Wheels of a small gantry hang on M5 bolts through a plastic plate. The plastic creeps, so it must not carry the bolts' tension. This part sets the wheel's distance and takes that tension.

Measured from the plate's wheel-side face:

- The wheel's bearing begins 6 mm away. Only its inner ring, 5 mm bore and 8.5 mm outside, may be touched.
- The plate is 9.5 mm thick here, with a hole reamed to 7.5 mm. A steel washer, 5.3 mm bore and 10 mm outside, lies on its far side.
- The plate should be gripped lightly, by about 0.1 mm, and no further.
- The bolt is tightened to 3 N m, which gives about 3 kN.
- The wheel must not shift in the plate as the gantry reverses.

The yearly need is 400, for indoor use.

The bolt's 3 kN has to run from washer to bearing through metal, so the spacer and a sleeve through the plate are one piece. It is round throughout and is turned from 6061-T6 bar.

The sleeve is 7.46 mm in diameter, 0.04 mm under its hole, so the wheel stays put. At 9.4 mm long it is 0.1 mm shorter than the plate, and the washer can squeeze the plastic only that far. A 10 mm shoulder spreads the grip on the wheel side.

The last 1 mm toward the bearing steps down to 8 mm, inside the 8.5 mm inner ring. The bore is 5.1 mm, close to the bolt.

The smallest contact is the sleeve's chamfered end on the washer, from 5.3 to 6.86 mm: 15 mm². It sees 3,000 / 15 = 200 MPa, below the alloy's yield of about 240 MPa.

The part in FreeCAD (millimetres):

```python
"""Short spacer."""

import FreeCAD as App
import Part
from FreeCAD import Vector

RAIL = 20
EDGE = 0.3
FRAME_X = 540
TRACK = (FRAME_X - RAIL) / 2
BEARING_W = 5
SHIM = WASHER = 1
WHEEL_STACK = 2 * BEARING_W + SHIM
SPACER_D, SPACER_NOSE_D, NOSE = 10, 8, 1
Y_SPACER = 6
AXLE_BORE, SEAT_PLAY = 5.1, 0.04
SLEEVE_D = 7.5
NIP = 0.1
BEAM = 548
PLATE_T = 8
PLATE_X = BEAM / 2 + PLATE_T
SEAT = PLATE_X - TRACK - WHEEL_STACK / 2 - Y_SPACER  # from the plate's outer face to the spacer's shoulder; the washer is sunk into that face by its own thickness
Y_SLEEVE = SEAT - WASHER - NIP


def ends(part):
    box = part.BoundBox
    return [e for e in part.Edges
            if min(abs(e.CenterOfMass.z - box.ZMin), abs(e.CenterOfMass.z - box.ZMax)) < 1e-3]


def spacer(length, sleeve):
    """Its shoulder at z = 0 lies on the plate, its sleeve passes through it, and its nose bears on the bearing's inner ring only."""
    part = Part.makeCylinder(SPACER_D / 2, length - NOSE)
    part = part.fuse(Part.makeCylinder((SLEEVE_D - SEAT_PLAY) / 2, sleeve, Vector(0, 0, -sleeve))).removeSplitter()
    part = part.makeChamfer(EDGE, ends(part))
    part = part.fuse(Part.makeCylinder(SPACER_NOSE_D / 2, NOSE, Vector(0, 0, length - NOSE)))
    part = part.cut(Part.makeCylinder(AXLE_BORE / 2, sleeve + length + 2, Vector(0, 0, -sleeve - 1)))
    return part.removeSplitter()


result = spacer(Y_SPACER, Y_SLEEVE)
Part.show(result)
```
